A phone rests against this pad in a gimbal's clamp, pressed on by sprung jaws with about 13 N for the narrowest phone and 25 N for the widest. The pad must keep a 250 g phone from sliding when it stands on end, and keep it off the hard plate behind. The plate has a flat recess of 35.3 x 39.3 mm with 3.15 mm corners, 0.3 mm deep. Four screw heads lie sunk below its floor and must be hidden. A wireless charging coil works through plate and pad, so every tenth of thickness counts. The clamp is used outdoors, in sun and with sweaty hands. We need 100,000 a year, fitted by hand.

Grip and resistance to sunlight point to EPDM rubber. The pad is flat and of even thickness, so it is die-cut from self-adhesive sheet and needs no mould.

At 35 x 39 mm with 3 mm corners it drops into the recess with 0.15 mm all round, which lets an operator place it without a jig, and it covers all four screws. I make it 1 mm thick. It then stands 0.7 mm proud of the plate, enough to keep the phone off the plastic, while the coil loses little distance. The recess also protects the edge from being peeled up. Over 1,360 mm2 the 25 N is only 0.02 MPa, so the rubber hardly compresses. With friction of 0.5, the lowest force of 13 N still holds 6.5 N, against the phone's weight of 2.5 N.

The model, in build123d:

```python
"""Phone pad."""

from functools import cache
from build123d import *

PAD_W = 35
PAD_L = 39
PAD_T = 1
PAD_R = 3
ADD = Mode.ADD


def point(frame, *xyz):
    return (frame * Pos(*xyz)).position


def way(frame, *xyz):
    return point(frame, *xyz) - frame.position


def outline(*corners):
    """A face through corners: (x, y), (x, y, radius) where it is rounded, or (x, y, "arc") for a point that an arc passes."""
    edges, spots = [], [Vector(c[0], c[1]) for c in corners]
    for k, corner in enumerate(corners):
        after = (k + 1) % len(corners)
        if corner[2:] == ("arc",):
            edges.append(Edge.make_three_point_arc(spots[k - 1], spots[k], spots[after]))
        elif corners[after][2:] != ("arc",):
            edges.append(Edge.make_line(spots[k], spots[after]))
    face = Face(Wire(edges))
    for corner, spot in zip(corners, spots):
        if corner[2:] not in ((), ("arc",)):
            face = face.fillet_2d(corner[2], [face.vertices().sort_by_distance(spot)[0]])
    return face if face.normal_at().Z > 0 else -face


def oblong(x0, x1, y0, y1, radius=None):
    rounding = (radius,) if radius else ()
    return outline(*[(x, y, *rounding) for x, y in ((x0, y0), (x1, y0), (x1, y1), (x0, y1))])


def up(z, x=0, y=0):
    return Pos(x, y, z)


def pad(sketch, place, depth, draft=0, mode=ADD):
    """Extrudes a sketch from its place; it narrows by the draft."""
    return extrude(place * sketch, depth, dir=way(place, 0, 0, 1), taper=draft, mode=mode)


@cache
def make_phone_pad():
    with BuildPart() as part:
        pad(oblong(-PAD_W / 2, PAD_W / 2, -PAD_L / 2, PAD_L / 2, PAD_R), up(0), PAD_T)
    return part.part


result = make_phone_pad()
```
